- A robot has two decks, 93.5 mm apart face to face. This part holds up one front corner of the upper one.
- Lower deck: circuit board, 1.6 mm thick, with a 3.4 mm hole plated to ground.
- Upper deck: bare aluminium sheet, 1.5 mm thick, with a 3.4 mm hole straight above.
- One M3 × 8 pan-head screw comes through each deck.
- The part must also connect the upper deck to ground, as that deck screens a sensitive sensor.
- Load: 10 N downward from a resting hand.
- Quantity: 2 a year.

Since the post is also the earth lead, it has to be bare metal from end to end. Aluminium 6061 is light, conducts well and takes a clean M3 thread.

The load hardly matters: a 7 mm rod of this length buckles only at several thousand newtons. The diameter comes from the ends instead. It leaves 2 mm of wall round the M3 thread and a flat ring that presses on the board's plating and on the sheet.

After passing the decks, the screws reach 6.4 and 6.5 mm into the post. The threads are 9 mm deep, in holes drilled to 11, so neither screw bottoms before it clamps. The ends are faced to a length of 93.5 mm, with 0.3 mm chamfers. It is turned from bar, which needs no tooling for two pieces.

The part in build123d (millimetres):

```python
"""Post."""

from build123d import *

DECK_TOP = 56
SHEET_T = 1.5
TOP_Z = 151
POST_D = 7
POST_THREAD = 9
POST_L = TOP_Z - SHEET_T - DECK_TOP
Z = Vector(0, 0, 1)
CUT = Mode.SUBTRACT
UP = (Align.CENTER, Align.CENTER, Align.MIN)


def boss(at, way, d, length, mode=Mode.ADD, end_d=None):
    """A cylinder, or a cone to end_d, that starts at a point."""
    with Locations(Plane(at, z_dir=way)):
        if end_d is None:
            Cylinder(d / 2, length, align=UP, mode=mode)
        else:
            Cone(d / 2, end_d / 2, length, align=UP, mode=mode)


def hole(at, way, d, depth, mouth=0):
    """A hole into a face, with a 90 degree mouth of that diameter."""
    boss(at, way, d, depth, CUT)
    if mouth:
        boss(at, way, mouth, (mouth - d) / 2, CUT, d)


with BuildPart() as post:
    Cylinder(POST_D / 2, POST_L, align=UP)
    chamfer(post.edges().filter_by(GeomType.CIRCLE), 0.3)
    for z, way in ((0, Z), (POST_L, -Z)):
        hole((0, 0, z), way, 3, POST_THREAD)
        hole((0, 0, z), way, 2.5, POST_THREAD + 2)

result = post.part
```
